- Carries the battery of a drone between its four legs.
- Datum: the centre of the tray's top face; x across, y along.
- Battery: 200 (x) × 240 (y) mm, 8.4 kg. At 3 g it loads the tray with 250 N, up or down.
- Two 25 mm straps go round battery and tray at y = ±90.
- Four corner stops stand on the tray and reach out to x = ±113, y = ±133. Each has M4 threads at (106, 112.5) and (92.5, 126), mirrored for the other corners.
- Four leg brackets with M5 threads rest on the top face at (±155, ±58).
- The legs' inner sides are about 175 mm from the centre at y = ±58.
- Crews change batteries with bare or gloved hands, in the wet.
- 150 a year.

Everything meets the tray on one plane, so a flat plate will do: 2.5 mm 6061-T6, cut to outline. Its edges are drawn sharp, and must be deburred where hands and straps meet them.

Wings reach out to the leg brackets and end at 163 mm, short of the legs. Between each wing and the ear under a corner stop is a notch 28.5 mm wide, cut in to the battery's side. The strap runs straight down through it and cannot creep along.

Slots under the battery and a 46 × 84 mm window in each wing save weight. With the stiff battery bearing near its edges, the weakest section is beside the window, about 45 mm in from the screws: 125 N × 45 mm on 74 mm³ gives 76 MPa, a third of yield.

The model, in CadQuery:

```python
"""Battery tray. Each strap lies in a notch between a wing and the ear of a corner stop.
The underside is drawn on z = 0, so the brief's datum, the centre of the top face, is at z = 2.5."""

from math import cos, radians, sin, tan
import cadquery as cq

CLEAR = {3: 3.4, 4: 4.5, 5: 5.5, 6: 6.6, 8: 8.5, 12: 12.5}
PLATE_T = 2.5
SKID_X = 283
SKID_Z = 21
LEG_Y, SPLAY = 58, 18
TRAY_CLAMP_Z = 328
TRAY_LUG = 28
BATTERY, STRAP_Y, STRAP_W = (200, 240, 112), 90, 25
BATTERY_R = 14
STOP_R = 27
STOP_SCREWS = [(21 * cos(radians(a)), 21 * sin(radians(a))) for a in (18, 72)]


def leg_x(z):
    """Where a leg's axis is at that height."""
    return SKID_X - (z - SKID_Z) * tan(radians(SPLAY))


TRAY_SCREW_X = leg_x(TRAY_CLAMP_Z) - TRAY_LUG


def four(px, py):
    """The point and its mirror images in the other three quarters."""
    return [(sx * px, sy * py) for sx in (1, -1) for sy in (1, -1)]


tray_screws = four(TRAY_SCREW_X, LEG_Y)
stop_screws = [
    p
    for dx, dy in STOP_SCREWS
    for p in four(BATTERY[0] / 2 - BATTERY_R + dx, BATTERY[1] / 2 - BATTERY_R + dy)
]

x, wing, ear = BATTERY[0] / 2, STRAP_Y - STRAP_W / 2 - 2, STRAP_Y + STRAP_W / 2 + 1.5
out, y = (size / 2 - BATTERY_R + STOP_R for size in BATTERY[:2])
quarter = [(TRAY_SCREW_X + 8, wing - 6), (x, wing), (x, ear), (out, ear), (out, y)]
half = [(a, -b) for a, b in quarter[::-1]] + quarter

plate = (
    cq.Workplane("XY")
    .polyline(half + [(-a, -b) for a, b in half])
    .close()
    .extrude(PLATE_T)
)
# strap notches, then wing tips, then the corners round the stops
plate = plate.edges("|Z").filter(lambda e: wing - 1 < abs(e.Center().y) < ear + 1).fillet(1)
plate = plate.edges("|Z").edges("<X or >X").fillet(6)
plate = plate.edges("|Z").edges("<Y or >Y").fillet(STOP_R)

windows = (
    cq.Workplane("XY")
    .rarray(2 * (x + 30), 1, 2, 1)
    .rect(46, 84)
    .extrude(PLATE_T)
    .edges("|Z")
    .fillet(10)
)

result = (
    plate.faces(">Z")
    .workplane(origin=(0, 0, 0))
    .pushPoints(tray_screws)
    .hole(CLEAR[5])
    .pushPoints(stop_screws)
    .hole(CLEAR[4])
    .rarray(60, 20, 3, 11)
    .slot2D(48, 11)
    .cutThruAll()
    .cut(windows)
)
```
